A machine that straightens and cuts copper tube stands on four tubular legs in a workshop. This part carries one leg on the floor.

- Datum: the leg's axis. The leg is steel tube, 60 mm along the machine and 40 mm across it, with a 3 mm wall. It is cut to suit this part's height.
- The tube's open lower end must be covered.
- One M10 floor anchor with a 20 mm washer stands 43 mm from the axis, outward along the machine.
- Load: the machine weighs 380 kg. On an uneven floor two feet may carry it all, 380 x 9.81 / 2 = 1,860 N each, and a high spot may put that under any edge.
- Quantity: 480 a year.

The foot has to close the tube, spread its load and give the anchor a place beside the leg. A flat plate does all three, so it is laser-cut from S235, which welds readily to the leg, and painted.

It measures 98 x 66 x 8 mm. Three sides stand 13 mm beyond the tube, which leaves a ledge for the weld. The fourth stands out 25 mm for the anchor: its 11 mm hole is 43 mm from the axis, so the washer clears the tube by 3 mm.

The long side sets the thickness. With 1,860 N under its outer edge, the bending moment at the tube's face is 1,860 x 25 = 46,500 N mm. Over 66 x 8²/6 = 704 mm³ that is 66 N/mm², well below the 235 at which S235 yields. A 4 mm plate would see 264 and begin to yield.

CAD program (build123d, mm):

```python
"""Foot."""

from functools import cache
from build123d import *

def both(size, middle=0):
    return middle - size / 2, middle + size / 2


def corners(u, v):
    return [(u[0], v[0]), (u[1], v[0]), (u[1], v[1]), (u[0], v[1])]


RIGHT = (1, 0, 0)
BACK = (0, 1, 0)
UP = (0, 0, 1)
CLEAR = {3: 3.4, 4: 4.5, 5: 5.5, 6: 6.6, 8: 9, 10: 11}  # ISO 273
FOOT_L, FOOT_W, FOOT_T, FOOT_OUT, ANCHOR_X = 98, 66, 8, 6, 43


def at(point, z=UP, x=None):
    """A place: the piece's origin at point, its Z and X along the given ways."""
    return Location(Plane(tuple(point), x_dir=x or (BACK if abs(z[0]) == 1 else RIGHT), z_dir=z))


def across(axis, level):
    return {"X": Plane.YZ.offset(level), "Y": Plane.XZ.offset(-level), "Z": Plane.XY.offset(level)}[axis]


def push(sketch, axis, span, mode=Mode.ADD):
    extrude(sketch.sketch, span[1] - span[0], dir={"X": RIGHT, "Y": BACK, "Z": UP}[axis], mode=mode)


def prism(axis, outline, span, radius=0, mode=Mode.ADD):
    """An outline across an axis, extruded over a span of that axis."""
    with BuildSketch(across(axis, span[0])) as sketch:
        Polygon(*outline, align=None)
        if radius:
            fillet(sketch.vertices(), radius)
    push(sketch, axis, span, mode)


def bosses(points, way, d, length, mode=Mode.ADD):
    with Locations(*[at(point, way) for point in points]):
        Cylinder(d / 2, length, align=(Align.CENTER, Align.CENTER, Align.MIN), mode=mode)


def holes(points, way, d, depth):
    """Drilled, reamed or tapped holes; a thread is drawn at its major diameter."""
    bosses(points, way, d, depth, Mode.SUBTRACT)


@cache
def make_foot():
    with BuildPart() as part:
        prism("Z", corners(both(FOOT_L, FOOT_OUT), both(FOOT_W)), (0, FOOT_T), 2)
        holes([(ANCHOR_X, 0, 0)], UP, CLEAR[10], FOOT_T)
    return part.part


result = make_foot()
```
